This plate joins a brushless motor to the open housing at the end of a drone's arm. Positions are from the motor's axis, x outward along the arm.

- The motor's base is 49 mm across, with four M3 threads on a 25 mm circle, at 45° to the arm. Its shaft end and a 7 mm circlip stand out 1.6 mm below the base.
- The housing takes M2.5 screws at (-29, ±16.5) and (26, ±19.5). Its rim is 52 mm wide.
- A neighbouring cap ends at x = -37, and the housing's raised nose begins at x = 32.
- Three motor leads, 2.2 mm thick and 3.5 mm apart, come up at x = 21.
- Load: 36 N of lift and 0.6 N m of twist.
- No carbon fibre can be worked. Dry outdoor use; 2,400 a year.

A flat sheet does this job, and phenolic laminate is light, insulates the leads and routes cleanly in one set-up. At 2.5 mm thick it is stiff enough. The lift bends it between front and rear screws, with about 17 N × 20 mm = 340 N mm at the motor's rear screws. There 41 mm of width remain between the holes, so the stress is 8 MPa.

The outline is 68 mm long and 48 mm wide. It narrows toward the arm, to follow the housing, and stops half a millimetre short of both the cap and the nose. An 11 mm hole clears shaft and circlip. A slot of 14 × 6 mm lets the three leads through with room to bend. The screw holes are 3.4 mm for the motor and 2.9 mm for the housing. Corners have a 2 mm radius.

The part in FreeCAD (millimetres):

```python
"""Motor plate."""

import FreeCAD as App
import Part
from FreeCAD import Vector

M25_CLEAR, M3_CLEAR = 2.9, 3.4
MOTOR_PLATE_T = 2.5
MOTOR_PLATE_PLAN = [(-36.5, 19), (-18, 24), (31.5, 24)]
PLATE_SCREWS = [(x, side * y) for x, y in ((-29, 16.5), (26, 19.5)) for side in (-1, 1)]
SHAFT_OPENING, LEAD_SLOT = 11, (21, 6, 14)  # x, length, width
MOTOR_PCD = 25
MOTOR_SCREWS = [(sx * MOTOR_PCD / 8 ** 0.5, sy * MOTOR_PCD / 8 ** 0.5) for sx in (-1, 1) for sy in (-1, 1)]


def both_sides(half):
    """A whole outline from the half that lies toward +y, listed along +x."""
    return [*[(x, -y) for x, y in half], *reversed(half)]


def slot(x, length, width):
    """A round-ended slot through the plate, centred on y = 0 and long in y."""
    r = length / 2
    y = width / 2 - r
    a, b = Vector(x + r, y, 0), Vector(x - r, y, 0)
    c, d = Vector(x - r, -y, 0), Vector(x + r, -y, 0)
    outline = Part.Wire([
        Part.Arc(a, Vector(x, y + r, 0), b).toShape(),
        Part.LineSegment(b, c).toShape(),
        Part.Arc(c, Vector(x, -y - r, 0), d).toShape(),
        Part.LineSegment(d, a).toShape(),
    ])
    return Part.Face(outline).extrude(Vector(0, 0, MOTOR_PLATE_T))


points = [Vector(x, y, 0) for x, y in both_sides(MOTOR_PLATE_PLAN)]
plan = Part.Face(Part.makePolygon(points + points[:1]))
plate = plan.extrude(Vector(0, 0, MOTOR_PLATE_T))
corners = [e for e in plate.Edges if e.BoundBox.ZLength > MOTOR_PLATE_T / 2]
plate = plate.makeFillet(2, corners)

openings = [Part.makeCylinder(SHAFT_OPENING / 2, MOTOR_PLATE_T), slot(*LEAD_SLOT)]
for x, y in MOTOR_SCREWS:
    openings.append(Part.makeCylinder(M3_CLEAR / 2, MOTOR_PLATE_T, Vector(x, y, 0)))
for x, y in PLATE_SCREWS:
    openings.append(Part.makeCylinder(M25_CLEAR / 2, MOTOR_PLATE_T, Vector(x, y, 0)))

result = plate.cut(openings)
Part.show(result)
```
